- Takes the four M4 screws of a servo motor, inside a housing where no spanner reaches, and moves with the motor to tension a belt.
- Datum: motor axis in its normal place; "out" is away from the second pulley.
- Motor screws on a 47.14 mm square, reaching 6.2 mm past the housing's wall. A 9.5 mm shaft passes through.
- Travel: 8 mm in, 2 mm out.
- Pocket: from 41.75 mm in to 29.75 mm out, 56 mm high, corner radius 4.5. A pulley turns 8.5 mm above the wall.
- Two M3 screws stand in the wall, 25 mm in and 16.5 mm above and below the axis. They hold the plate at any setting.
- An M3 screw from outside pulls it along the travel, 2.5 mm above the wall.
- Belt pull: 89 N. 300 a year.

Four loose nuts would turn and drop inside the closed housing, so one plate carries all four threads.

It is 61 × 55 mm and 5 mm thick. That gives each M4 screw seven turns of thread, and it leaves 1 mm of steel on each side of the M3 hole tapped 10 mm into the edge. That edge hole takes the tensioning screw, which pulls in line with the motor's axis and so doesn't twist the plate.

Two slots, 4 mm wide and with 10 mm of travel, run along the two fixed screws. Tightened, these lock the setting; loose, they still keep the plate from falling out when the motor is off. A 28 mm hole clears the shaft.

The outline is flat, so it is laser-cut from S235, then drilled and tapped in a jig and zinc-plated. Aluminium threads this short would suffer from repeated tightening.

CAD program (build123d, mm):

```python
"""Nut plate. The origin lies on the motor's axis, at the housing's wall; x points out, away from the second pulley."""

import math
from build123d import *

PITCH = {2: 0.4, 3: 0.5, 4: 0.7, 5: 0.8, 6: 1.0}
DRILL_POINT = 140
SLIDE_IN, SLIDE_OUT = 8, 2  # the motor slides in slots, to fit and tension the belt
SLIDE, SLIDE_AT = SLIDE_IN + SLIDE_OUT, (SLIDE_OUT - SLIDE_IN) / 2
NUT_PLATE_L, NUT_PLATE_W, NUT_PLATE_T, NUT_PLATE_R, NUT_PLATE_HOLE = 61, 55, 5, 4, 28
NUT_PLATE_AT = (NUT_PLATE_W - NUT_PLATE_L) / 2
KEEPERS = [(-25, way * 16.5) for way in (-1, 1)]
KEEPER_SLOT = 4
JACK_TAP = 10  # a screw through the end wall draws the nut plate outward
NEMA_HOLES = 47.14
MOTOR_HOLES = [(a * NEMA_HOLES / 2, b * NEMA_HOLES / 2) for a in (-1, 1) for b in (-1, 1)]


def turned(*outline):
    """A solid of revolution about z, from its (radius, z) outline."""
    with BuildPart() as part:
        with BuildSketch(Plane.XZ):
            Polygon(*outline, align=None)
        revolve(axis=Axis.Z)
    return part.part


def drill_depth(d, thread):
    return thread + 2 * PITCH[d]


def point_length(d):
    return d / 2 / math.tan(math.radians(DRILL_POINT / 2))


def tapped(d, thread):
    """A blind tapped hole that runs down from z = 0, with its tap drill."""
    core, deep = d - PITCH[d], drill_depth(d, thread)
    return turned((0, 0), (d / 2, 0), (d / 2, -thread), (core / 2, -thread), (core / 2, -deep), (0, -deep - point_length(core)))


def facing(origin, way):
    """A place whose z points out of a face."""
    return Location(Plane(origin, z_dir=way))


with BuildPart() as plate:
    with BuildSketch():
        with Locations((NUT_PLATE_AT, 0)):
            RectangleRounded(NUT_PLATE_L, NUT_PLATE_W, NUT_PLATE_R)
        Circle(NUT_PLATE_HOLE / 2, mode=Mode.SUBTRACT)
        with Locations(*[(x - SLIDE_AT, y) for x, y in KEEPERS]):
            SlotCenterToCenter(SLIDE, KEEPER_SLOT, mode=Mode.SUBTRACT)
    extrude(amount=NUT_PLATE_T)
    with Locations(*MOTOR_HOLES):
        Hole(4 / 2)
    with Locations(facing((NUT_PLATE_W / 2, 0, NUT_PLATE_T / 2), (1, 0, 0))):
        add(tapped(3, JACK_TAP), mode=Mode.SUBTRACT)

result = plate.part
```
